- Ring on a fixed elbow shaft of 65.02 mm, between a taper bearing's cone and the shaft's 76 mm shoulder. The gap is nominally 11 mm.
- From the cone's face, a shaft seal of 80 × 100 × 7 runs on this ring from 1 to 8 mm. The seal swings with the arm at up to 260°/s.
- Grease must not creep out along the shaft.
- The ring passes the nut's clamping force. Its length sets the bearings' preload of 6 kN, so each is fitted to measure.
- Dust and water outside.
- 1,600 a year.

This ring does three jobs: distance piece, seal track and barrier. It is turned from C45 tube, which an assembler can face-grind to length for the preload.

Outside it is a plain 80 mm cylinder for the lip. Rubbing speed is only 4.5 rad/s × 40 mm = 0.18 m/s, but dust that gets under the lip would score soft C45 and open a way for grease and water. So the track is induction-hardened to at least 55 HRC and plunge-ground to Ra 0.2 to 0.8 µm, and I accept what wear remains.

The 65.2 bore slides over the bearing seat. That gap would leak, so an internal groove, 69.6 across and 4.2 wide, takes a 3 mm O-ring and squeezes it by about 24 %. The groove lies 3 mm from one end and 3.8 from the other, which leaves metal for grinding, and 5.2 mm of wall stays under the seal.

The model, in CadQuery:

```python
"""Elbow spacer."""

import cadquery as cq

GROOVE_W = 4.2
GROOVE_DEEP = 2.3
FORK_IN = 104
ELBOW_SEAT_Y = 68
ELBOW_SEAL = (80, 100, 7)
ELBOW_BEARING_WIDE = 23  # taper roller bearing 32013 X
ELBOW_CONE_Y = ELBOW_SEAT_Y + ELBOW_BEARING_WIDE
SPACER_END = FORK_IN - 2
ELBOW_SPACER_L = SPACER_END - ELBOW_CONE_Y

# a turned ring with a chamfer on each edge
spacer = (
    cq.Workplane("XY")
    .circle(ELBOW_SEAL[0] / 2)
    .circle(65.2 / 2)
    .extrude(ELBOW_SPACER_L)
    .edges("%CIRCLE")
    .chamfer(0.5)
)

# the groove in the bore
groove = cq.Workplane("XY", origin=(0, 0, 3)).circle(65 / 2 + GROOVE_DEEP).extrude(GROOVE_W)

result = spacer.cut(groove)
```
